In a small press, a sliding tool carrier comes down onto an adjustable M10 stop screw. This part holds that screw upright behind the press's rear plate.

- The screw's axis is 18 mm behind the plate's back face, on the press's centre line.
- The plate is 20 mm thick and has two counterbored M5 clearance holes, 6 mm either side of the centre line.
- A window in the plate begins 11.5 mm above those holes; the part must stay below it.
- Sensor nuts on both sides leave 55 mm of width.
- The carrier rests with 53 N, its weight and a spring together, and arrives at up to 150 mm/s.
- The screw's height is set by hand and must then stay put.
- Ten a year, for an indoor machine.

A plain block bolted to the plate is enough: 53 N at 18 mm is 0.95 N m, which pulls on the two M5 screws with about 127 N together. The landing is harder. The carrier's 3.6 kg or so bring 0.04 J at 150 mm/s, and the steel arm that meets the screw, 24 x 15 mm and 54 mm free, bends 1 mm per 26 kN. The blow therefore peaks near 1.5 kN, or less, as the rails and joints give too. That is 27 N m, and about 3.6 kN on the two screws together. They must be class 8.8 or better and tightened to 6 N m: they then clamp with about 14 kN, and at a friction of 0.15 the block holds 2.1 kN before it slips. I mill it from C45 flat bar, 24 mm wide, 32 mm deep and 15 mm high, and nickel plate it.

The M10 thread runs through the full 15 mm, one and a half diameters. The top face is left flat for a lock nut, which holds the setting. With the M5 holes at mid height, the block's top stays 4 mm below the window.

The M5 threads are 8 mm deep. Their drill points end 10.4 mm in, so about 3.5 mm of steel remains before the M10 hole. Everything is machined in two set-ups, with the edge holes drilled in a jig.

CAD program (FreeCAD, mm):

```python
"""Stop block. x = 0 is the press's centre line, y = 110 the rear plate's back face, and z = 0 the block's underside."""

import FreeCAD as App
import Part
from FreeCAD import Vector

PITCH = {2.5: 0.45, 3: 0.5, 4: 0.7, 5: 0.8, 6: 1, 8: 1.25, 10: 1.5, 14: 2, 16: 2}
PLATE_T = 20
WALL_Y = 90
HEAD_T = 15
LUG_W = 24
LUG_BACK = 142
SPRING_Y = 128
STOP_SCREW_X = 6
UP = Vector(0, 0, 1)
FRONT = Vector(0, -1, 0)


def drilled(shape, d, depth, points, way=UP):
    """Holes into the face that looks along way."""
    for p in points:
        shape = shape.cut(Part.makeCylinder(d / 2, depth, p, way * -1))
    return shape


def tapped(shape, size, depth, points, way=UP, blind=False):
    """Threads at their major diameter; a blind one is drilled three pitches deeper."""
    shape = drilled(shape, size, depth, points, way)
    if blind:
        shape = drilled(shape, size - PITCH[size], depth + 3 * PITCH[size], points, way)
    return shape


stop = Part.makeBox(LUG_W, LUG_BACK - WALL_Y - PLATE_T, HEAD_T, Vector(-LUG_W / 2, WALL_Y + PLATE_T, 0))
stop = tapped(stop, 10, HEAD_T, [Vector(0, SPRING_Y, HEAD_T)])
stop = tapped(stop, 5, 8, [Vector(x, WALL_Y + PLATE_T, HEAD_T / 2) for x in (-STOP_SCREW_X, STOP_SCREW_X)], FRONT, blind=True)

result = stop
Part.show(result)
```
